A granule spreader has to stand above a boat's deck with a free space under its front, where a disc throws the granules out.

Measure from the deck on the centreline, with y aft from the spreader's cross screws.

- The spreader has two lugs with eyes 7.3 mm high running fore and aft at x = ±90, z = 195, from y = -17 to 14. An M3 screw crosses each eye at y = 0.
- Two deck clamps grip a 7 mm round section lying on the deck at x = ±150, from y = -6 to 88.
- The disc, 172 mm across, turns about a vertical axis at y = -56, 40 to 52 mm above the deck.
- Load: 65 N of weight on the two lugs together, and up to 50 N more on either one from a hand. A rear support takes the rest.
- Water and granule dust. Five a year.

The eyes and clamps both suit 7 mm round rod, so one length of stainless 304 does the whole job, bent to 14 mm radius on its centreline with no welds. Two prongs enter the lugs from the front. From them the rod runs down, forward and outward to the deck, then back through the clamps, and crosses behind at y = 152 to join the sides.

The sloping legs pass the disc's edge with about 45 mm to spare, and only two thin rods stand in the granules' path.

With the hand, one prong may carry 83 N, 106 mm from the leg's foot measured level. Held only at the foot, the rod would see 8,800 / 33.7 = 261 MPa, above its 215 MPa yield. The long eye stiffens the prong and lowers that; a test must show how far.

A 3.2 mm hole across each prong takes the lug's screw as a cross pin, so the spreader cannot slide off.

The model, in build123d:

```python
"""Spreader frame, drawn in its place on the boat: y runs aft from the nose, z up from the mud. The brief's datum is at y = 566, z = 152."""

from build123d import *

HIGH = (Align.CENTER, Align.CENTER, Align.MAX)
FORE = (0, -1, 0)
SIDES = (1, -1)


def aim(at, way):
    """A fastener's place: its head bears at this point and faces that way."""
    return Plane(origin=at, z_dir=way).location


def drill(places, d, depth, piece=Location()):
    """Holes at the fasteners' places; piece is where the drilled piece stands among them."""
    with Locations(*[piece.inverse() * place * Pos(0, 0, 0.5) for place in places]):
        Cylinder(d / 2, depth + 0.5, align=HIGH, mode=Mode.SUBTRACT)


KEEL = 42  # height of the hull's bottom above the mud, where z = 0
HULL_TOP = KEEL + 104
PLATE_T = 6
DECK = HULL_TOP + PLATE_T
AXLE_Y, AXLE_Z = 588, 282
SPREADER = Pos(0, AXLE_Y, AXLE_Z)
WIRE_D, WIRE_R, FRAME_HALF, FRAME_Y, PRONG_Y = 7, 14, 150, (478, 718), (528, 590)
LUG_X, LUG_Y, PRONG_X, PRONG_Z = 104, (-36, -8), 90, 65
LUG_INSERTS = [aim((s * LUG_X, sum(LUG_Y) / 2, PRONG_Z), (s, 0, 0)) for s in SIDES]
LUG_SCREW_L = 25
PRONG_HOLE = 3.2
FRAME_SIDE = [(PRONG_X, PRONG_Y[1], AXLE_Z + PRONG_Z), (PRONG_X, PRONG_Y[0], AXLE_Z + PRONG_Z), (FRAME_HALF, FRAME_Y[0], DECK + WIRE_D / 2), (FRAME_HALF, FRAME_Y[1], DECK + WIRE_D / 2)]
FRAME_PATH = FRAME_SIDE + [(-x, y, z) for x, y, z in FRAME_SIDE[::-1]]

with BuildPart() as frame:
    with BuildLine() as path:
        FilletPolyline(*FRAME_PATH, radius=WIRE_R)
    with BuildSketch(Plane(origin=FRAME_PATH[0], z_dir=FORE)):
        Circle(WIRE_D / 2)
    sweep(path=path.wires()[0])
    drill([SPREADER * insert for insert in LUG_INSERTS], PRONG_HOLE, LUG_SCREW_L)

result = frame.part
```
